- Sets the flow of an aquarium filter by throttling its riser. The owner turns it by finger from beside the head.
- Datum: the vertical riser's axis; z horizontal, along the valve's axis toward the tank's glass at z 38.
- Riser bore: 13.8 mm at this height. At least 15% must stay open when shut, to cool the motor.
- Valve bore: 10.5 mm to z 11.4, then 11.5 mm; an 8 × 1.5 mm O-ring seals at z 9.4.
- Retaining fin: 1.6 mm thick at z 13.9, its edge 3.9 mm from the valve's axis.
- Stops: a collar of 9 mm inner and 11 mm outer radius, z 16 to 23.5, lets a 6 mm wide arm swing 45° up and down from level.
- The head's back is at z 18.3 beside the valve, and its end 21 mm sideways from the valve's axis.
- Finger load: 20 N in the direction of turning, also against a stop.
- 60,000 a year.

Vane, stem and lever are one acetal moulding, which turns easily in the bore and is tough enough for a snap of the finger.

The vane is 1.6 mm thick and 10.1 mm wide. Across the 13.8 mm riser it leaves 18% open, mostly at its two sides.

The 10.2 mm stem has a groove 8.1 mm across at its floor, which squeezes the O-ring by 20% and so holds the setting. A second groove, 2.2 mm wide, takes the fin that keeps the stem in. A 4.6 mm core hole evens out the walls.

The lever is 36 mm long, so its paddle reaches past the head's end at every setting. The paddle turns back toward the head, away from the glass. At a stop the collar meets the arm 10.6 mm from the axis. With 20 N at the paddle's middle, 30.5 mm out, the arm sees 20 × 19.9 / 17 = 23 MPa.

The model, in CadQuery:

```python
"""Flow regulator."""

import math
import cadquery as cq

DRAFT = 0.6
PLAY = 0.15
RISER_BORE = 14
RING_CORD = 1.5
STEM_D = 10.2
RING_Y = 9.4
FIN_Y = 13.9
FIN_T = 1.6
FIN_GAP = 3.9
LEVER_Y, LEVER_L, LEVER_W, LEVER_T, LEVER_HUB, PADDLE = 20.5, 36, 6, 3, 7, (10, 8.5)
SWING = 90


def make_regulator():
    # A vane on a stem along z; shut, it leaves 18% of the riser open
    r, ring, root, top = STEM_D / 2, STEM_D / 2 + PLAY - 0.8 * RING_CORD, FIN_GAP - 0.2, LEVER_Y + LEVER_T
    fin = FIN_Y - FIN_T / 2 - 0.3, FIN_Y + FIN_T / 2 + 0.3

    # The stem has a groove for its O-ring, and one for the motor case's fin
    stem = (
        cq.Workplane("XZ")
        .polyline([
            (0, 6.9), (r, 7), (r, RING_Y - 1.05), (ring, RING_Y - 1.05), (ring, RING_Y + 1.05), (r, RING_Y + 1.05),
            (r, fin[0]), (root, fin[0]), (root, fin[1]), (r, fin[1]), (r, FIN_Y + 2), (r + 0.5, FIN_Y + 2.5),
            (r + 0.5, LEVER_Y), (0, LEVER_Y),
        ])
        .close()
        .revolve(360, (0, 0, 0), (0, 1, 0))
    )

    vane_r, half = RISER_BORE / 2 - 0.35, (STEM_D - 0.1) / 2
    corner = math.sqrt(vane_r**2 - half**2)
    vane = (
        cq.Workplane("YZ")
        .moveTo(-half, 7)
        .lineTo(-half, -corner)
        .threePointArc((0, -vane_r), (half, -corner))
        .lineTo(half, 7)
        .close()
        .extrude(0.8, both=True)
    )

    # Lever, with a finger paddle that turns away from the tank's glass
    hub = cq.Workplane("XY", origin=(0, 0, LEVER_Y)).circle(LEVER_HUB).extrude(LEVER_T, taper=DRAFT)
    arm = (
        cq.Workplane("XY", origin=(LEVER_L / 2, 0, LEVER_Y))
        .slot2D(LEVER_L, LEVER_W)
        .extrude(LEVER_T, taper=DRAFT)
        .faces(">Z").edges().fillet(0.8)
    )
    paddle = (
        cq.Workplane("XY", origin=(LEVER_L - PADDLE[0] / 2 - 0.5, 0, LEVER_Y))
        .slot2D(PADDLE[0], 2.2)
        .extrude(-PADDLE[1], taper=DRAFT)
        .faces("<Z").edges().fillet(0.8)
    )
    lever = arm.union(paddle).rotate((0, 0, 0), (0, 0, 1), SWING / 2)

    bore = cq.Workplane("XY", origin=(0, 0, top)).circle(4.6 / 2).extrude(8.6 - top, taper=DRAFT)
    return stem.union(vane).union(hub).union(lever).cut(bore)


result = make_regulator()
```
